The screw cap on a sprayer drone's 16 L tank must not leak when the liquid sloshes. Design the seal between cap and neck.

- Neck: 76 mm bore. Its flat top face runs from 76 to 84 mm in diameter.
- Cap: flat inside, with a groove of 90.8 mm diameter just below its crown, behind the thread. The thread narrows to 87.6 mm.
- With the cap screwed home, 2.1 mm remains between crown and neck.
- The seal must stay in the cap when the cap is off, and be replaceable by hand.
- It must close when the cap is tightened by hand.
- The filling opening and the cap's central vent must stay free.
- Fertiliser and pesticide; opened at every filling.
- 400 a year.

A hand-tightened cap gives little force, so the seal has to be soft. I use closed-cell EPDM foam sheet, 3 mm thick. EPDM withstands fertiliser solutions and water-based pesticides; oils and the petroleum solvents in some concentrates swell it, so a ring that has swollen or stays flat must be replaced. With the cap home it is squeezed by 0.9 mm, or 30 %. That takes about 120 N, an estimate, which on the neck's 1,005 mm² face is 0.12 MPa. The slosh of a shallow tank is far below that.

It is a flat ring, cut on a steel-rule die. The outside is 91.5 mm, 0.7 mm more than the cap's groove and 3.9 mm more than the thread. It is pressed past the thread, springs out into the groove and stays there without glue, so the user can pull it out and fit another.

The inside is 76 mm, level with the neck's bore. It covers the whole sealing face, does not hang into the opening, and leaves the vent clear.

The part in build123d (millimetres):

```python
"""Filler gasket."""

from build123d import *

FILLER_D = 90
GASKET_T = 3
UP = (Align.CENTER, Align.CENTER, Align.MIN)
ALONG_X = (0, 90, 0)
FILLER_BORE = 76
GASKET_D = FILLER_D + 1.5  # it springs into the groove behind the cap's thread
d = GASKET_D
wall = (GASKET_D - FILLER_BORE) / 2
length = GASKET_T
holes = ()

with BuildPart() as piece:
    Cylinder(d / 2, length, align=UP)
    Hole(d / 2 - wall)
    for z, angle, size in holes:
        with Locations(Pos(0, 0, z) * Rot(0, 0, angle)):
            Cylinder(size / 2, d, rotation=ALONG_X, align=UP, mode=Mode.SUBTRACT)

result = piece.part
```
